In a servo motor the front bearing, a 6204 of 47 mm outside diameter, sits in a flange and must be held against 180 N pushing the shaft inward. The part bears on the rear face of the outer ring, which stands 0.2 mm proud of the flange, and must clear the turning inner ring (28.6 mm) and a 27 mm shaft collar. Three M4 screws come through the flange from the front, on a 64 mm circle at 60, 180 and 300 degrees; nobody can reach the back of the joint once the rotor is in place. There is room for 85 mm across and 6 mm behind the ring, and 20,000 are used a year.

With no access from behind, the part has to be its own nut. A flat ring of S355, blanked in one stroke, then drilled and tapped in a jig, does that without loose pieces. Zinc plating keeps it from rusting.

The bore is 40 mm. It covers 3.5 mm of the outer ring all round and stays 5.7 mm clear of the inner one. The outside is 76 mm, which leaves 4 mm of metal beyond each M4 thread.

Thickness follows from the thread: 4 mm gives one diameter of engagement. At 1.5 N m each screw pulls about 1.5 / (0.2 x 0.004) = 1,900 N, so the three together hold far more than the 180 N of thrust. Three screws also load the ring evenly without any need for a machined face.

CAD program (build123d, mm):

```python
"""Bearing retainer."""

from math import cos, radians, sin
from build123d import *

RETAINER_CIRCLE = 64
RETAINER_D, RETAINER_BORE, RETAINER_T = 76, 40, 4
BASE = (Align.CENTER, Align.CENTER, Align.MIN)


def polar(r, angle):
    return (r * cos(radians(angle)), r * sin(radians(angle)))


def circle_of(d, count, first=0):
    return [polar(d / 2, first + 360 * k / count) for k in range(count)]


RETAINER_SPOTS = circle_of(RETAINER_CIRCLE, 3, 60)

with BuildPart() as retainer:
    Cylinder(RETAINER_D / 2, RETAINER_T, align=BASE)
    Hole(RETAINER_BORE / 2)
    with Locations(RETAINER_SPOTS):
        Hole(4 / 2)

result = retainer.part
```
